- The axis of a sampler's front door. The door turns on it by 90°, and door and rod then slide into the case together.
- Datum: mid-width, on the axis. Two plastic shoes hold the ends between x ±114 and ±120.5. The door bears between x ±101 and ±113.7 and leaves the middle free.
- Shoes and door edge are only 6 mm thick; their bores will be made to suit.
- The posts beside it stand 242 mm apart.
- Worst load: a 50 N pull at the handle, all on one end.
- Damp air, wiped with water or alcohol; no oil near the samples.
- It goes in endways through the finished door. 1,000 a year.

Six millimetres of plastic must hold the axis, so the rod has to be thin and strong. At 3 mm it leaves about 1.5 mm of plastic above and below.

At worst the pull acts at the inner end of the door's bearing, 16.3 mm from the middle of the shoe: 50 x 16.3 = 815 N mm. On a section modulus of 2.65 mm³ that is about 310 MPa, far below what hard-drawn stainless spring wire bears. The wire also needs no plating or oil.

The rod is 240 mm long. Its ends lie 0.5 mm inside the shoes' outer faces, so they can't scratch the posts. One rod right through keeps both hinge ends on one line, which two short pins in separate shoes wouldn't.

It is plain wire, sawn to length. The shoes are pressed on, so it needs no groove, head or thread.

The model, in CadQuery:

```python
"""Hinge rod."""

import cadquery as cq

HALF = 150
CORNER = 29
OPENING = HALF - CORNER  # half width between the posts
HINGE_D = 3
HINGE_L = 2 * OPENING - 2

rod = (
    cq.Workplane("YZ", origin=(-HINGE_L / 2, 0, 0))
    .circle(HINGE_D / 2)
    .extrude(HINGE_L)
)

result = rod
```
